A linear slide on an outdoor inspection robot needs its undriven end closed. Your part ties the slide's shafts to its beam and supports the ball screw's free end.

The datum is the centre of the beam's end face, with x across the beam and y up. The beam is 14 mm thick and 100 mm high, with M5 threads at x = 0, y = ±22 and ±42. Four 12 mm shafts stand 9.7 mm out of this plane at x = ±19, y = ±33. The screw's 8 mm journal, at x = 23, y = 0, stands 5 mm out of this plane, and over that length carries a sealed 8 × 16 × 5 mm bearing. The far end locates the screw, so this end must let it grow.

The carriage may run against the inner face with 300 N. A flat cover closes the outside with M3 screws at (22, 18) and (-22, -18). Two per robot, 40 a year.

Shafts and screw must stay parallel, so all their seats belong in one face and one set-up. I mill the plate from 6061, 70 × 100 × 19 mm with 14 mm corner radii.

The four shaft seats are 10 mm deep, which leaves 0.3 mm beyond each shaft's end and 9 mm of metal behind. The bearing's seat is 16.04 mm wide and 5.6 mm deep. Its outer ring can slide 0.6 mm as the screw warms up. A 13 mm recess behind it keeps the journal free.

Four M5 screws on the centre line pull the plate onto the beam. Their heads sink into 6 mm counterbores, so the cover lies flat, and 13 mm of metal stays under them. The cover's two M3 threads are 7 mm deep. The inner face is otherwise plain, and serves as the carriage's stop. The bearing lies flush with it, but 30 °C more makes the 556 mm aluminium beam outgrow the stainless screw by 0.2 mm, and the bearing stands out of the face by as much. The carriage has no relief there yet, so in such warmth the plate fails as its stop, and the 300 N land on the outer ring. So I ask the carriage's designer for a relief round the screw, 18 mm wide and 1 mm deep, in the face toward this plate, before the slide is made. With it, 0.8 mm stays free before the bearing, and the plate takes the load.

The model, in CadQuery:

```python
"""Idle end plate."""

import cadquery as cq

BEAM_H = 100
ROD_D, GUIDE_X, GUIDE_Z, ROD_SEAT = 12, 19, 33, 10
SCREW_X = 23
END_W = 70
END_T = 19
END_R = 14
END_SCREWS, LID_SCREWS = (-42, -22, 22, 42), [(22, 18), (-22, -18)]  # heights of the screws into the beam; places of the cover's screws
BEARINGS = {"688": (8, 16, 5), "6803": (17, 26, 5), "6805": (25, 37, 7), "6700": (10, 15, 4), "6703": (17, 23, 4)}
PITCH = {2: 0.4, 2.5: 0.45, 3: 0.5, 4: 0.7, 5: 0.8, 6: 1, 8: 1.25, 10: 1.5, 12: 1.75}
CLEAR = {2: 2.4, 2.5: 2.9, 3: 3.4, 4: 4.5, 5: 5.5, 6: 6.6, 8: 9}
CAP_HEAD = {2: 3.8, 2.5: 4.5, 3: 5.5, 4: 7, 5: 8.5, 6: 10, 8: 13}
BOND = 0.04
BELT_FLOOR = 7

bottom = cq.Workplane("XY")
top = cq.Workplane("XY", origin=(0, 0, END_T))

part = (
    cq.Workplane("XY")
    .box(END_W, BEAM_H, END_T, centered=(True, True, False))
    .edges("|Z")
    .fillet(END_R)
)

# seats for the guide rods and the screw's bearing, with their lead-ins
part = (
    part.copyWorkplane(bottom)
    .rarray(2 * GUIDE_X, 2 * GUIDE_Z, 2, 2)
    .circle(ROD_D / 2)
    .cutBlind(ROD_SEAT)
    .copyWorkplane(bottom)
    .pushPoints([(SCREW_X, 0)])
    .circle((BEARINGS["688"][1] + BOND) / 2)
    .cutBlind(BEARINGS["688"][2] + 0.6)  # the driven end locates the screw, the other floats
    .faces("<Z")
    .edges("%CIRCLE")
    .filter(lambda e: e.radius() < END_R - 1)
    .chamfer(0.5)
    .copyWorkplane(bottom)
    .pushPoints([(SCREW_X, 0)])
    .circle(13 / 2)
    .cutBlind(BELT_FLOOR + 3)
)

# counterbores for the beam's screws
part = (
    part.copyWorkplane(top)
    .pushPoints([(0, y) for y in END_SCREWS])
    .cboreHole(CLEAR[5], round(CAP_HEAD[5] + 1), 6)
)

# blind threads for the cover, and the drilled holes under them
part = (
    part.copyWorkplane(top)
    .pushPoints(LID_SCREWS)
    .hole(3, 7)
    .copyWorkplane(top)
    .pushPoints(LID_SCREWS)
    .hole(3 - PITCH[3], 7 + 2 * PITCH[3])
)

result = part
```
